We need 40,000 a year of the piece that keeps a cross screw in the top of a current transformer. The screw is nickel-plated steel, M5 x 0.8, and its end stands 7.8 mm out of a plastic face. It is spun on and off by hand without tools, and finger-tight is all it ever gets. On one side the flat round the screw ends 4.5 mm from the axis, at a rim 0.4 mm high. It lives indoors, and the screw's end shouldn't be left sticking out to catch sleeves.

Free-cutting brass C360 runs smoothly on a plated steel screw and machines quickly, so the piece is turned, knurled, tapped and parted from bar in one chucking. The 12 mm outside diameter is the bar's own size, and 40 shallow straight grooves give the fingers a hold.

Height is 7.5 mm, which covers the screw's end to within 0.3 mm and gives about nine threads, far more than finger-tightening needs.

The bearing face is a ring 8.6 mm across, standing 0.5 mm proud. It sits inside the 4.5 mm flat and carries the wider body 0.1 mm over the rim, so the nut seats square. Both edges of the knurled round have 0.5 mm chamfers for the hand.

CAD program (CadQuery, mm):

```python
"""Round nut."""

import cadquery as cq

THREAD = 5
KNOB_D = 12
NUT_H = 7.5
CHAMFER = 0.5
KNURLS, KNURL_DEPTH = 40, 0.15
BEARING_D, BEARING_H = 8.6, 0.5  # the nut bears inside the raised rim


def knob(height):
    """The nut's straight-knurled round and its bearing ring."""
    body = (
        cq.Workplane("XY", origin=(0, 0, BEARING_H))
        .circle(KNOB_D / 2)
        .extrude(height - BEARING_H)
        .edges("%CIRCLE")
        .chamfer(CHAMFER)
    )
    bearing = cq.Workplane("XY").circle(BEARING_D / 2).extrude(BEARING_H)
    knurls = (
        cq.Workplane("XY")
        .polarArray(KNOB_D / 2, 0, 360, KNURLS)
        .polygon(4, 2 * KNURL_DEPTH)
        .extrude(height)
    )
    return body.union(bearing).cut(knurls)


result = knob(NUT_H).faces(">Z").workplane().hole(THREAD)
```
